This rail ties two table legs together under the top and carries the pivots of two swing-out legs. Datum: its middle, x along it, y toward the inside of the table, z up.

- Leg faces at x = ±607, with mortises 12 × 75 mm and 43 mm deep, centred at y = −4.5. Two 8 mm pegs cross each, 17 mm in, at z = ±20.
- A pivot block on the outer face, held by 4 × 45 mm screws from inside at x = ±35, z = ±45.
- Two cross rails on the inner face at x = ±90, with tenons 12 × 50 mm and 15 mm long, centred at z = 12.5.
- The top rests at z = 62.5. Three wooden buttons, 30 mm wide with 9.5 mm tongues, hold it from the inner face at x = 0 and ±400. Their tongues start 12 mm below it and enter 8 mm, and they must slide up to 3 mm further in as the top swells.

Each leg can bring 102 Nm of racking. Yearly need: 240.

Racking sets the tenons. At the neck they are 11.9 × 74.9 mm, which leaves a 0.1 mm glue line, and 102 Nm gives 9.2 MPa. Pine carries that. They are 42 mm long, 1 mm short of the mortise floor.

The rail is 125 mm deep, which leaves a 25 mm shoulder above and below each tenon. It is 27 mm thick, so 11 mm of wood is left behind the 16 mm deep mortises for the cross rails.

The button slots are 50 mm long for 30 mm buttons, 10 mm high and 12 mm deep. That depth leaves the tongues 4 mm to slide further in as the top swells.

The screw holes are 4.5 mm clear and countersunk on the inner face, so the screws pull the pivot block tight. Everything but the cross rail mortises is sawn, drilled and routed with stock cutters, and the tenons are plain and square. Those mortises are cut with a 12 mm hollow chisel, as a router would leave round corners that keep the cross rails' square tenons out.

The part in FreeCAD (millimetres):

```python
"""Long apron."""

import FreeCAD as App
import Part
from FreeCAD import Vector

DOWEL_D = 8
LEG_X = 642
HEAD = 70
APRON_DEPTH = 125
APRON_THICK = 27
CROSS_DEPTH = 100
# outward: off the rail's middle; peg: from the shoulder
LONG_THICK, LONG_WIDTH, LONG_LENGTH, LONG_OUTWARD, LONG_PEG = 12, 75, 42, 4.5, 17
CROSS_THICK, CROSS_WIDTH, CROSS_LENGTH = 12, 50, 15
PEG_ROWS = (-20, 20)
GLUE = 0.1
END_ROOM = 1
PIVOT_X = 90
RAIL_SCREWS = [(x, z) for x in (-35, 35) for z in (-45, 45)]
SLOT_DROP, SLOT_WIDTH, SLOT_LENGTH, SLOT_DEPTH = 12, 10, 50, 12
SIDE_BUTTONS = (-400, 0, 400)
CLEAR_D = 4.5
SINK_D = 8
INSIDE_X = LEG_X - HEAD / 2
CROSS_RISE = (APRON_DEPTH - CROSS_DEPTH) / 2
SLOT_Z = APRON_DEPTH / 2 - SLOT_DROP - SLOT_WIDTH / 2

# The rail's inner face is to +y
inner = APRON_THICK / 2
into = Vector(0, -1, 0)


def centred_box(length, thick, width, centre):
    corner = centre - Vector(length / 2, thick / 2, width / 2)
    return Part.makeBox(length, thick, width, corner)


def slot(x, z):
    r = SLOT_WIDTH / 2
    half = SLOT_LENGTH / 2
    a = Vector(x - half + r, inner, z - r)
    b = Vector(x + half - r, inner, z - r)
    c = Vector(x + half - r, inner, z + r)
    d = Vector(x - half + r, inner, z + r)
    wire = Part.Wire([
        Part.LineSegment(a, b).toShape(),
        Part.Arc(b, Vector(x + half, inner, z), c).toShape(),
        Part.LineSegment(c, d).toShape(),
        Part.Arc(d, Vector(x - half, inner, z), a).toShape(),
    ])
    return Part.Face(wire).extrude(into * SLOT_DEPTH)


# Along x, with its shoulders at +-INSIDE_X and a tenon standing out from each
tenons = centred_box(
    2 * (INSIDE_X + LONG_LENGTH), LONG_THICK - GLUE, LONG_WIDTH - GLUE,
    Vector(0, -LONG_OUTWARD, 0),
)
apron = centred_box(2 * INSIDE_X, APRON_THICK, APRON_DEPTH, Vector(0, 0, 0)).fuse(tenons)

# Peg holes through the tenons
peg_x = INSIDE_X + LONG_PEG
for x in (-peg_x, peg_x):
    for z in PEG_ROWS:
        apron = apron.cut(
            Part.makeCylinder(DOWEL_D / 2, APRON_THICK, Vector(x, inner, z), into)
        )

# Button slots
for x in SIDE_BUTTONS:
    apron = apron.cut(slot(x, SLOT_Z))

# Cross rail mortises
mortise_depth = CROSS_LENGTH + END_ROOM
for x in (-PIVOT_X, PIVOT_X):
    apron = apron.cut(
        centred_box(
            CROSS_THICK, mortise_depth, CROSS_WIDTH,
            Vector(x, inner - mortise_depth / 2, CROSS_RISE),
        )
    )

# Rail screws
for x, z in RAIL_SCREWS:
    head = Vector(x, inner, z)
    apron = apron.cut(Part.makeCylinder(CLEAR_D / 2, APRON_THICK, head, into))
    apron = apron.cut(
        Part.makeCone(SINK_D / 2, CLEAR_D / 2, (SINK_D - CLEAR_D) / 2, head, into)
    )

result = apron.removeSplitter()
Part.show(result)
```
